Design the top member of a glazed fireplace door; turned over, it must also serve as the bottom one. That makes 6,000 a year.

Datum: door centre, y back from the frame's front.

- Pane: 850 x 506 x 5 mm, front at y 10, with 2 mm of gasket round its edge. The 784 x 440 mm fire opening stays in view.
- Side members: from x ±394 to ±428, mitred to yours.
- A pane retainer, 480 mm long, lies under the rail back to y 35, with M4 nuts at x 0 and ±200, y 27.
- Two latch claws, 18 mm wide, at x ±290 drop in from above and pull back at y 36.1. Their webs' undersides are at z 258, their tips at z 249. Springs pull each claw with 85 N, at most 165 N.
- The firebox front's top edge is at z 241, from y 22 backwards.
- A trim bar, 844 mm long, is joined to the front face from z 236 to 256.

The frame gets hot and is in full view.

The rail has to frame the glass, hold its retainer and take the latch pull. I do all three with one folded sheet of 1.2 mm DC01, laser cut, then welded to its neighbours and painted.

The face runs from z 225 to 256, with mitred ends. An 8 mm lip along the sight edge stiffens it and forms the bed for the pane's gasket.

The outer flange is 14 mm deep at its ends. Over the middle 480 mm it reaches 35 mm back, with three 4.8 mm holes for the retainer's screws. At x ±290 it grows into ears 32 mm wide and 43 mm deep, which pass above the firebox front. They cost no extra part or weld.

Each ear has a 22 x 18 mm window for a claw, with 7 mm of metal behind it. As a beam 22 mm long that strip sees 165 x 22 / 4 / 9.8 = 93 N/mm², well within mild steel. The rail is symmetrical, so it fits top and bottom.

The model, in CadQuery:

```python
"""Door rail, drawn as the top one about the door's centre. The frame's front lies at y = 10 here, so each y is 10 more than in the brief."""

from math import radians, sqrt, tan
import cadquery as cq

SIDES = (1, -1)
BOX_T = 1.2
BRACKET_T = 2
M4_CLEAR = 4.8
DOOR_Y, DOOR_HALF, DOOR_UP, SIGHT_HALF, SIGHT_UP = 10, 428, 256, 394, 225
REVEAL = 8
DOOR_EDGE = 14
RETAINER_HALF, RETAINER_BACK = 240, 45
RETAINER_SCREWS = [(x, RETAINER_BACK - 8) for x in (-200, 0, 200)]
KEEPER_W, KEEPER_LAND, KEEPER_WINDOW = 32, 7, (22, 18)
LATCH_X = 290
LATCH_Y = 116
CLAW_L = 25.5
CLAW_RAKE = 10
BAR_Y = -45
KEEPER_Y = LATCH_Y + BAR_Y - CLAW_L + (BRACKET_T + BOX_T) * tan(radians(CLAW_RAKE))
BEND_R = 2 * BOX_T  # outside radius of the bends
GAP = 3  # corner relief at both ends of the top bend


def mirrored(corners):
    """The right-hand corners, then the left-hand ones on the way back."""
    return [*corners, *((-x, y) for x, y in reversed(corners))]


edge, tip = DOOR_Y + DOOR_EDGE, KEEPER_Y + KEEPER_LAND
k0, k1 = LATCH_X - KEEPER_W / 2, LATCH_X + KEEPER_W / 2
ears = [(DOOR_HALF, edge), (k1, edge), (k1, tip), (k0, tip), (k0, edge), (RETAINER_HALF, edge), (RETAINER_HALF, RETAINER_BACK)]

# the face, cut back where the flanges bend away
front = cq.Workplane("XZ", origin=(0, DOOR_Y, 0))
bend_strips = (
    front.moveTo(0, SIGHT_UP).rect(2 * (SIGHT_HALF + BEND_R), 2 * BEND_R)
    .moveTo(0, DOOR_UP).rect(2 * (DOOR_HALF + BEND_R), 2 * BEND_R)
    .extrude(-BOX_T)
)
face = (
    front.polyline(mirrored([(DOOR_HALF, DOOR_UP), (SIGHT_HALF, SIGHT_UP)])).close()
    .extrude(-BOX_T)
    .cut(bend_strips)
)

# the sight edge's lip, with its bend
bend_y = DOOR_Y + BEND_R
low, high = SIGHT_UP + BEND_R, DOOR_UP - BEND_R
outside, inside = BEND_R / sqrt(2), (BEND_R - BOX_T) / sqrt(2)
lip = (
    cq.Workplane("YZ")
    .moveTo(DOOR_Y, low)
    .threePointArc((bend_y - outside, low - outside), (bend_y, SIGHT_UP))
    .lineTo(DOOR_Y + REVEAL, SIGHT_UP)
    .lineTo(DOOR_Y + REVEAL, SIGHT_UP + BOX_T)
    .lineTo(bend_y, SIGHT_UP + BOX_T)
    .threePointArc((bend_y - inside, low - inside), (DOOR_Y + BOX_T, low))
    .close()
    .extrude(SIGHT_HALF, both=True)
)

# the top flange and its bend
top_bend = (
    cq.Workplane("YZ")
    .moveTo(DOOR_Y, high)
    .threePointArc((bend_y - outside, high + outside), (bend_y, DOOR_UP))
    .lineTo(bend_y, DOOR_UP - BOX_T)
    .threePointArc((bend_y - inside, high + inside), (DOOR_Y + BOX_T, high))
    .close()
    .extrude(DOOR_HALF - GAP, both=True)
)
top_plane = cq.Workplane("XY", origin=(0, 0, DOOR_UP))
top = (
    top_plane.polyline(mirrored([(DOOR_HALF, bend_y), *ears])).close()
    .extrude(-BOX_T)
    .edges("|Z")
    .edges(cq.selectors.BoxSelector(
        (-DOOR_HALF + 1, edge - 1, DOOR_UP - 5), (DOOR_HALF - 1, RETAINER_BACK + 1, DOOR_UP + 5)))
    .fillet(3)
    .edges("|Z and >Y")
    .fillet(2)
)
windows = (
    top_plane.pushPoints([(s * LATCH_X, KEEPER_Y - KEEPER_WINDOW[1] / 2) for s in SIDES])
    .rect(*KEEPER_WINDOW)  # for the latches' claws
    .extrude(-BOX_T)
    .edges("|Z")
    .fillet(1)
)
screws = top_plane.pushPoints(RETAINER_SCREWS).circle(M4_CLEAR / 2).extrude(-BOX_T)
top = top.cut(windows).cut(screws)

result = face.union(lip).union(top_bend).union(top)
```
